A robot's hub motor has a fixed axle that sits in a bored seat, open at the bottom, in a steel arm. Something must press the axle up into this seat and stop it from turning.

- The axle is 15 mm thick, with a flat 10.2 mm wide and 22 mm long facing down.
- The flat stands 0.5 mm below the arm's flat underside, which is 20 mm wide and 44 mm long.
- The arm has two M6 threads, 16 mm deep, 15 mm in front of and behind the axle.
- Peak motor torque is 15 N m, in both directions.
- The wheel runs beside the arm, so nothing may stand out past its 20 mm width.
- The place is under the robot, with dust and damp from floor cleaning.
- 6,000 pieces a year.

Torque tries to roll the axle's flat onto one edge, 5.1 mm from its centre. Holding 15 N m there takes 15,000 / 5.1 = 2.9 kN.

A plain bar across the flat does this. Two M6 screws at about 5 kN each press with 10 kN, over three times the need. Because the flat stands 0.5 mm proud, the bar bears on the axle and not on the arm, so all the screw force reaches the axle.

The bar is 12 mm thick. Between screws 30 mm apart it sees 5,000 × 12.45 / (20 × 12² / 6) = 130 MPa, against 235 for S235.

It is sawn to 44 mm from bright flat bar of 20 x 12, whose drawn faces need no machining. Two 6.6 mm holes are drilled in a jig, and zinc plating keeps off rust.

The model, in CadQuery:

```python
"""Axle clamp. Its top, z = 0, lies on the axle's flat: it presses the axle into its seat and bears the motor's torque."""

import cadquery as cq

CLEAR = {3: 3.4, 4: 4.5, 5: 5.5, 6: 6.6, 8: 9}  # clearance holes
ARM_T = 20
CLAMP_PITCH = 30
CLAMP_L = 44
CLAMP_H = 12

clamp = (
    cq.Workplane("XY")
    .box(CLAMP_L, ARM_T, CLAMP_H, centered=(True, True, False))
    .translate((0, 0, -CLAMP_H))
    .faces(">Z")
    .workplane(origin=(0, 0, 0))
    .rarray(CLAMP_PITCH, 1, 2, 1)
    .hole(CLEAR[6])
)

result = clamp
```
